- Cross member of a router's gantry, on which the tool carriage runs. 500 a year.
- Datum: the cross screw's axis; x to the rear, y up.
- Uprights' inner faces are 382 apart, with M5 screws at (0, ±38.5).
- The carriage plate passes behind, its face at x 10. Its four 24 mm rollers are grooved for a round track of 10 mm and run in the plane x = 0, with track centres at y ±38.5.
- Rollers, nut and screw heads reach forward to x -13.
- In front stands the spindle, with its axis at x -62. Below, the raised tool plate comes up to y -48.8.
- A 9.5 mm conduit lies along the top, its axis at y 54, and must not slip off.
- Load: 50 N at the tool, up to 201 below the datum, which puts up to 205 N on one roller. Chips fly from the front.

One section has to carry the load, guide the rollers and shield the screw, so the beam is extruded in 6063-T6, cut to 382 mm and anodised for the tracks.

It is a C, open to the rear, because the carriage reaches in from there. The closed front keeps chips off the screw. The section is 94 mm high over its main faces, which just encloses the two ribs; its underside at y -45 leaves 3.8 mm over the tool plate. Walls are 3 mm. The upper rib hangs on a 3.5 mm web, and the lower one joins the floor. The rear edges stop at x 5.5, 4.5 mm short of the carriage.

The ribs' 4.2 mm cores are extruded and get M5 threads 14 mm deep at each end, so the end screws sit in the line of the tracks. Two ridges 1.5 mm high on top keep the conduit in place. An open section is soft in twist. That is the price of one-piece guidance, and stiffness at the tool is to be tested.

CAD program (build123d, mm):

```python
"""X beam."""

from build123d import *

y_screw_x = 181
core = {3: 2.5, 4: 3.3, 5: 4.2, 8: 6.8}  # tap drills
track_offset = 10  # plane of rollers and screw above the plate that carries them
rib_r = 5
rib_reach = 14  # roller axis to rib axis
port_thread = 14
beam_front, beam_top, beam_bottom, beam_wall, beam_rear = -24, 49, -45, 3, 5.5
beam_top_r, beam_bottom_r, web_half = 12, 14, 1.75
beam_fins = [(6.5, 2, 6), (23.5, 4, 4)]  # height, thickness, depth
x_rollers = (27, 24.5)
upright_x = y_screw_x + track_offset  # inner faces of the uprights
beam_rib_z = x_rollers[1] + rib_reach
beam_screws = [(0, s * beam_rib_z) for s in (-1, 1)]


def outline(corners):
    """A face through corners (x, y) or (x, y, radius)."""
    with BuildSketch() as sketch:
        Polygon(*[c[:2] for c in corners], align=None)
        for x, y, r in (c for c in corners if len(c) > 2):
            fillet(sketch.vertices().sort_by_distance((x, y, 0))[0], r)
    return sketch.sketch


def prism(sketch, axis, start, end, mode=Mode.ADD):
    """Extrudes a sketch along an axis; it is drawn in the other two, in the order x, y, z."""
    plane, way = {"X": (Plane.YZ.offset(start), (1, 0, 0)), "Y": (Plane.XZ.offset(-start), (0, 1, 0)), "Z": (Plane.XY.offset(start), (0, 0, 1))}[axis]
    extrude(plane * sketch, amount=end - start, dir=way, mode=mode)


def holes(places, d, start, end, axis="Z"):
    """Round holes along an axis, between two levels."""
    with BuildSketch() as sketch:
        with Locations(*places):
            Circle(d / 2)
    prism(sketch.sketch, axis, min(start, end), max(start, end), Mode.SUBTRACT)


def tapped_ends(places, d, length):
    holes(places, d, -length / 2, port_thread - length / 2)
    holes(places, d, length / 2 - port_thread, length / 2)


def beam_section():
    inside, roof, sill = beam_front + beam_wall, beam_top - beam_wall, beam_bottom + beam_wall
    with BuildSketch() as sketch:
        add(outline([(beam_front, beam_bottom, beam_bottom_r), (beam_rear, beam_bottom, 0.5), (beam_rear, sill - 1, 0.5), (web_half, sill), (inside, sill, beam_bottom_r - beam_wall),
                     (inside, roof, beam_top_r - beam_wall), (-web_half, roof, 1.5), (-web_half, beam_rib_z + 3), (web_half, beam_rib_z + 3), (web_half, roof, 1.5), (beam_rear, roof + 1, 0.5),
                     (beam_rear, beam_top + 1.5, 0.5), (beam_rear - 1.5, beam_top + 1.5, 0.5), (2, beam_top, 1), (-3, beam_top, 1), (-5, beam_top + 1.5, 0.5), (-7, beam_top + 1.5, 0.5),
                     (-7, beam_top, 0.5), (beam_front, beam_top, beam_top_r)]))
        for height, thick, depth in beam_fins:
            with Locations((inside - 1, height), (inside - 1, -height)):
                RectangleRounded(depth + 1, thick, 0.6, align=(Align.MIN, Align.CENTER))
        with Locations(*beam_screws):
            Circle(rib_r)
            Circle(core[5] / 2, mode=Mode.SUBTRACT)
    return sketch.sketch


with BuildPart() as part:
    prism(beam_section(), "Z", -upright_x, upright_x)
    tapped_ends(beam_screws, 5, 2 * upright_x)

result = part.part
```
